Two ball joints in a small walking robot must be held 28.2 mm apart, centre to centre, and this part joins them; a year's robots take 20. Measure from the first ball's centre. Its shank has a female M2 thread from 5.5 to 12.5 mm, into which the part goes fully home. The second ball is 6 mm wide with a 2 mm bore along the link, and is gripped between a plain M2 nut 1.6 mm high and a lock nut 2.2 mm high, which set the length. The load is 6 N to and fro once a second, and up to 34 N if the drive stalls. At least two threads should show beyond the lock nut.

The length follows from the stack. Starting at 5.5 mm, the rod must pass the ball and lock nut at 28.2 + 3 + 2.2 = 33.4 mm and show two threads, 0.8 mm more. That asks for 28.7 mm; I cut 29 mm.

It is straight 2 mm stainless wire, threaded M2 from end to end. A plain middle would save nothing, and the full thread lets both nuts run wherever the adjustment puts them. Each end has a 0.25 mm chamfer to start the nuts and the shank.

Strength is no issue. On a core of about 1.5 mm, 34 N is some 19 MPa, and the bare length between shank and nut is only 11 mm, far too short to buckle. Stainless needs no plating, which would thicken so fine a thread. Thread locker holds the rod in the shank.

CAD program (FreeCAD, mm):

```python
"""Link rod. Threaded M2 all along. Origin: the end that goes into the rod end."""

import FreeCAD as App
import Part
from FreeCAD import Vector

THREAD = 2
ROD_LENGTH = 29  # home in its eye, it stands two full threads past its lock nut
ROD_CHAMFER = 0.25

rod = Part.makeCylinder(THREAD / 2, ROD_LENGTH)
end_edges = [e for e in rod.Edges if isinstance(e.Curve, Part.Circle)]
rod = rod.makeChamfer(ROD_CHAMFER, end_edges)

result = rod
Part.show(result)
```
